Please design the lower of two plates that frame an 8 kg tethered quadcopter; the other lies 40 mm above. Datum: rotor centre, nose toward −y, mm.

M3 screws pass through for:
- arm roots at 45°, 135°, 225°, 315°: radii 103 and 117, 11 each side; 320 N in-plane each
- spacers (±53,−112) (±105,0) (±38,126)
- leg sockets, 16×33 about (±70.1,−10); 5.6 N m on landing
- speed controllers (±96,±15) (±96,±39)
- camera posts (±38,−20) (38,56) (−38,46)

Captive M3 threads: shell (±24,−114) (±72,−44) (±72,38) (±32,88); battery tray (±51.5,−58) (±51.5,−16); switch (±14,128.5); circuit board (±44,3) (±44,65), to be shielded from spray below.

Also an M4 earth stud (−8,95), an M16 socket (−24,113) and an M9 socket (−58,−46). The shell's inside spans y −135 to 144, and x ±109 at y −77. Sixty a year.

The landing moment sets the thickness. If a strip as long as one leg socket took all 5.6 N m, its section through two screw holes, 37 mm wide and 2 mm thick, would see 226 MPa. That is under half of what 7075 bears. At 1.5 mm it would be 400 MPa. The arm roots' 320 N in the plane hardly counts.

I laser-cut the outline: a rectangle 220 mm wide with its corners cut at 45°, which follows the shell and reaches every screw. The captive threads are self-clinching nuts and standoffs in drilled 4.2 mm seats, so nobody has to hold an M3 nut inside the bay. The earth stud has a 4 mm seat. All of them must be of the hardened grade: ordinary stainless ones are too soft to clinch in 7075-T6, and would pull out.

A 60 × 64 mm window under the battery saves about 20 g. Its corners have a 10 mm radius. Under the circuit board I leave the plate without a window, as a splash guard. The plate is anodised black, with a bare spot at the earth stud.

The model, in CadQuery:

```python
"""Lower plate; z = 0 is its underside."""

import math
import cadquery as cq

M3_CLEAR = 3.4
CLINCH_HOLE, STUD_D = 4.2, 4  # self-clinching nuts and standoffs M3; the earth stud M4
PLATE_T = 2
LOWER_Z = 194  # height of the plate's underside above the ground, from which the legs' place follows
PLATE_CORNERS = [(50, -126), (110, -66), (110, 66), (42, 134)]  # x, y; the +x half
PLATE_R = 6
SPACERS = [(53, -112), (105, 0), (38, 126)]
REAR_WAY = (24, 113)
LOWER_WINDOW = (-66, 60, 64)  # y, width, length; under the distribution board the plate is whole
WINDOW_R = 10
ARM_ANGLES = (225, 315, 45, 135)  # rotors 1 to 4
ROOT_R = 136
ROOT_BOLTS = [(x, y) for x in (-33, -19) for y in (-11, 11)]
SHELL_SCREWS = [(24, -114), (72, -44), (72, 38), (32, 88)]
SKID_X = 106
FOOT_D = 19
SKID_Z = FOOT_D / 2
SPLAY = 11
LEG_Y = -10
LEG_SPAN = (LOWER_Z - SKID_Z) / math.cos(math.radians(SPLAY))  # from the plate to the skid's axis
LEG_X = SKID_X - LEG_SPAN * math.sin(math.radians(SPLAY))
LEG_BOLTS = (16, 33)
PAN_Y = 18
CRADLE_PITCH = 76
CRADLE_KEY = 10  # one post stands off the square, so that the unit goes on one way only
PAYLOAD_AT = (-58, -46)
PAYLOAD_D = 9
TRAY_SCREWS = [(51.5, -58), (51.5, -16)]
PDB_Y = 34
PDB_HOLES = (88, 62)
ESC_AT = (96, 27)
ESC_PITCH = 24
TETHER_D = 16
BRACKET_SCREWS = [(-14, 128.5), (14, 128.5)]
EARTH_STUD = (-8, 95)


def both_sides(points):
    """Each point, and its mirror image across x = 0."""
    return [(side * x, y) for x, y in points for side in (1, -1)]


def corners_of(width, length, x=0, y=0):
    return [(x + i * width / 2, y + j * length / 2) for i in (-1, 1) for j in (-1, 1)]


CRADLE_HOLES = [(x, y - CRADLE_KEY * (x < 0 < y)) for x, y in corners_of(CRADLE_PITCH, CRADLE_PITCH)]
CRADLE_POSTS = [(x, y + PAN_Y) for x, y in CRADLE_HOLES]
TETHER_AT = (-REAR_WAY[0], REAR_WAY[1])
ROOT_BOLTS_AT = [(math.cos(a) * (ROOT_R + x) - math.sin(a) * y, math.sin(a) * (ROOT_R + x) + math.cos(a) * y) for a in map(math.radians, ARM_ANGLES) for x, y in ROOT_BOLTS]
LEG_BOLTS_AT = both_sides(corners_of(*LEG_BOLTS, LEG_X, LEG_Y))
ESCS_AT = [(math.copysign(ESC_AT[0], math.cos(a)), math.copysign(ESC_AT[1], math.sin(a))) for a in map(math.radians, ARM_ANGLES)]
ESC_BOLTS_AT = [(x, y + k * ESC_PITCH / 2) for x, y in ESCS_AT for k in (-1, 1)]
PDB_POSTS = corners_of(*PDB_HOLES, 0, PDB_Y)

window = (
    cq.Workplane("XY")
    .center(0, LOWER_WINDOW[0])
    .rect(*LOWER_WINDOW[1:])
    .extrude(PLATE_T)
    .edges("|Z")
    .fillet(WINDOW_R)
)

result = (
    cq.Workplane("XY")
    .polyline(PLATE_CORNERS + [(-x, y) for x, y in reversed(PLATE_CORNERS)])
    .close()
    .extrude(PLATE_T)
    .edges("|Z")
    .fillet(PLATE_R)
    .cut(window)
    .faces(">Z")
    .workplane(origin=(0, 0, PLATE_T))
    .pushPoints(ROOT_BOLTS_AT + both_sides(SPACERS) + LEG_BOLTS_AT + ESC_BOLTS_AT + CRADLE_POSTS)
    .hole(M3_CLEAR)
    .pushPoints([PAYLOAD_AT])
    .hole(PAYLOAD_D + 0.3)
    .pushPoints([TETHER_AT])
    .hole(TETHER_D + 0.3)
    .pushPoints(both_sides(SHELL_SCREWS) + both_sides(TRAY_SCREWS) + BRACKET_SCREWS + PDB_POSTS)
    .hole(CLINCH_HOLE)
    .pushPoints([EARTH_STUD])
    .hole(STUD_D)
)
```
